Users fill a drone's pesticide tank through a threaded neck and close it by hand, often with wet gloves. The cap has these needs. Datum: the face that presses the gasket.

- The neck has an outside thread of 54 mm diameter and 3 mm pitch, is 10 mm high, and stands on the tank's flat top.
- A flat gasket, 54.2 mm outside and 40 mm inside, is squeezed to 1.6 mm. It should stay in the cap when this is off.
- As the tank empties, air must enter through a bought rubber valve. It snaps into a 5 mm hole in a wall 2.5 mm thick.
- Sloshing presses with 0.05 bar at most.
- It must withstand pesticides, sun and being dropped.
- Order quantity: 300 a year.

The force on the cap is small: 0.05 bar over a 54 mm circle is about 11 N. Chemicals and handling decide the material, and HDPE withstands both. Plain HDPE turns brittle in the sun, though, so the bar must be of a UV-stabilised grade. At 300 a year an injection mould with an unscrewing core wouldn't pay, so the cap is turned from bar.

The outside diameter is 63 mm, which leaves 4.5 mm of wall around the thread and fills a gloved hand. A wet glove would slip on a smooth outside, so twelve evenly spaced grip grooves, 1.5 mm deep, are milled along its full height with a 6 mm ball cutter; they leave 3 mm of wall. The skirt reaches 10.5 mm below the gasket face. Neck and gasket together are 11.6 mm high, so the skirt stays 1.1 mm clear of the tank and the gasket takes all the pressure.

The top is 2.5 mm thick, as the air valve needs, with its 5 mm hole in the middle. The 54 mm bore is slightly smaller than the gasket and holds it. A lead-in at the mouth helps the thread start, and the upper edge is rounded by 2 mm.

The part in CadQuery (millimetres):

```python
"""Filler cap. z = 0 is the face that presses the gasket."""

import cadquery as cq

LEAD_IN = 0.5
FILLER_D = 54
CAP_D = 63
CAP_H = 13
CAP_TOP = 2.5
CAP_EDGE = 2
CAP_VENT = 5
GRIPS = 12
GRIP_DEPTH = 1.5
GRIP_CUTTER = 6


result = (
    cq.Workplane("XY", origin=(0, 0, CAP_TOP - CAP_H))
    .circle(CAP_D / 2)
    .extrude(CAP_H)
    .faces(">Z")
    .edges()
    .fillet(CAP_EDGE)
    # grip grooves for wet gloves
    .faces(">Z")
    .workplane()
    .polarArray(CAP_D / 2 - GRIP_DEPTH + GRIP_CUTTER / 2, 0, 360, GRIPS)
    .circle(GRIP_CUTTER / 2)
    .cutThruAll()
    .faces("<Z")
    .workplane()
    .hole(FILLER_D, CAP_H - CAP_TOP)
    .faces(">Z")
    .workplane()
    .hole(CAP_VENT)
    .faces("<Z")
    .edges(cq.selectors.RadiusNthSelector(1))  # the filler bore's rim
    .chamfer(LEAD_IN)
)
```
